- Middle reduction in a floor robot's wheel drive, two drives per robot: 120,000 a year.
- Turns on a fixed steel pin, 2 mm diameter. Heights are from the face of the 4 mm boss that holds the pin; the case floor is at -1.7 and the lid's boss at 8.7 mm.
- Driven by a 13-tooth pinion, module 0.6, shift +0.3, 18.0 mm away, with teeth from 0.5 to 8.5 mm. Required ratio 47:13.
- Drives a 44-tooth wheel, module 0.7, shift -0.3, 19.6 mm away, with teeth from -1.1 to 3.5 mm. Required ratio 44:12.
- The driving pinion's own larger wheel comes within 6.1 mm of this axis, below 2.3 mm.
- Peak torque at the 44-tooth wheel 0.5 N m, usually under 0.1; about 290 rpm, both ways, greased.

Two meshes at different heights call for a compound gear, and moulding it in one piece avoids a joint between wheel and pinion. Acetal runs well on a greased steel pin.

The 12-tooth pinion carries the larger force: 0.5 N m / 15.4 mm = 32 N. Over 4.6 mm of shared face, with a form factor near 0.3, that is about 33 MPa at the tooth root, acceptable for a brief peak in acetal. A shift of +0.3 keeps so few teeth from being undercut. Its tip radius of 5.1 mm passes the neighbouring wheel by 1 mm.

The 47-tooth wheel is 4.4 mm wide and cored to a 1.6 mm web, so it shrinks evenly and stays round. The bore is 2.1 mm, and a 4.4 mm recess in the pinion's end swallows the pin's boss, which lets the teeth use the height beside it.

The part in build123d (millimetres):

```python
"""Second gear. Here z = 0 is the outside of the case floor; the face of the pin's boss is at z = 3.3 (PIN_SEAT)."""

import functools
import math
from build123d import *

def polar(r, angle, at=(0, 0)):
    return at[0] + r * math.cos(math.radians(angle)), at[1] + r * math.sin(math.radians(angle))


SIDES = RIGHT, LEFT = -1, 1
ADD = Mode.ADD
CUT = Mode.SUBTRACT
DRAFT = 0.6
THIN = 1.6
BACKLASH = 0.07
SECOND_BIG = (0.6, 47, -0.3)
SECOND_SMALL = (0.7, 12, 0.3)
GEAR_Z0 = 2.2
GEAR_Z1 = 11.8
HIGH_ROW = 7.4
PIN = 2
PIN_SEAT = 3.3


def disc(r, at=(0, 0)):
    with BuildSketch() as s:
        with Locations(at):
            Circle(r)
    return s.sketch


def path(*points):
    """A closed outline; a point in a list of its own lies on an arc between its neighbours."""
    ring = [*points, points[0]]
    with BuildSketch() as s:
        with BuildLine():
            for k, p in enumerate(ring[:-1]):
                if isinstance(p, list):
                    ThreePointArc(ring[k - 1], p[0], ring[k + 1])
                elif not isinstance(ring[k + 1], list):
                    Line(p, ring[k + 1])
        make_face()
    return s.sketch


def rise(outline, z0, z1, mode=ADD, taper=DRAFT, on=Plane.XY):
    """Extrudes an outline from z0 to z1 of a plane; it narrows by the draft on the way."""
    way = on.z_dir * math.copysign(1, z1 - z0)
    base, features = on.offset(z0), []
    for face in outline.faces():
        with BuildPart(mode=Mode.PRIVATE) as feature:
            extrude(base.location * face, abs(z1 - z0), dir=way)
            if taper:
                draft([f for f in feature.faces() if abs(f.normal_at().dot(way)) < 0.5], Plane(base.origin, z_dir=way), taper)
        features.append(feature.part)
    add(features, mode=mode)


def slab(outline, z0, z1, mode=ADD, on=Plane.XY):
    """A plate, hole or seat that needs no draft."""
    rise(outline, z0, z1, mode, 0, on)


@functools.cache
def teeth(gear):
    """Involute outline, 20 degrees, with a tooth on +x."""
    m, z, shift = gear
    angle = math.radians(20)
    base, tip, root = m * z / 2 * math.cos(angle), m * (z / 2 + 1 + shift), m * (z / 2 - 1.25 + shift)
    at_base = (m * (math.pi / 2 + 2 * shift * math.tan(angle)) - BACKLASH) / (m * z) + math.tan(angle) - angle
    low = max(base, root)
    flank = [(r, math.degrees(at_base - math.tan(a := math.acos(base / r)) + a)) for r in (low, (low + tip) / 2, tip)]
    points = []
    for k in range(z):
        up, down = ([polar(r, 360 * k / z + s * half) for r, half in flank] for s in SIDES)
        feet = [[polar(root, 360 * k / z + s * flank[0][1])] if root < low else [] for s in SIDES]
        points += [*feet[0], up[0], [up[1]], up[2], down[2], [down[1]], down[0], *feet[1]]
    return path(*points)


def gear_wheel(gear, z0, z1, hub):
    """A moulded wheel, cored from above to an even web."""
    slab(teeth(gear), z0, z1)
    rise(disc(gear[0] * (gear[1] / 2 - 4.2)), z1, z0 + THIN, CUT)
    rise(disc(hub / 2), z0, z1)


def gear_bore():
    """It runs on a gear pin, and is recessed for the pin's boss."""
    slab(disc(PIN / 2 + 0.05), GEAR_Z0, GEAR_Z1, CUT)
    slab(disc(2.2), GEAR_Z0, PIN_SEAT + 0.2, CUT)


with BuildPart() as p:
    gear_wheel(SECOND_BIG, HIGH_ROW, GEAR_Z1, 6)
    slab(teeth(SECOND_SMALL), GEAR_Z0, HIGH_ROW)
    gear_bore()

result = p.part
```
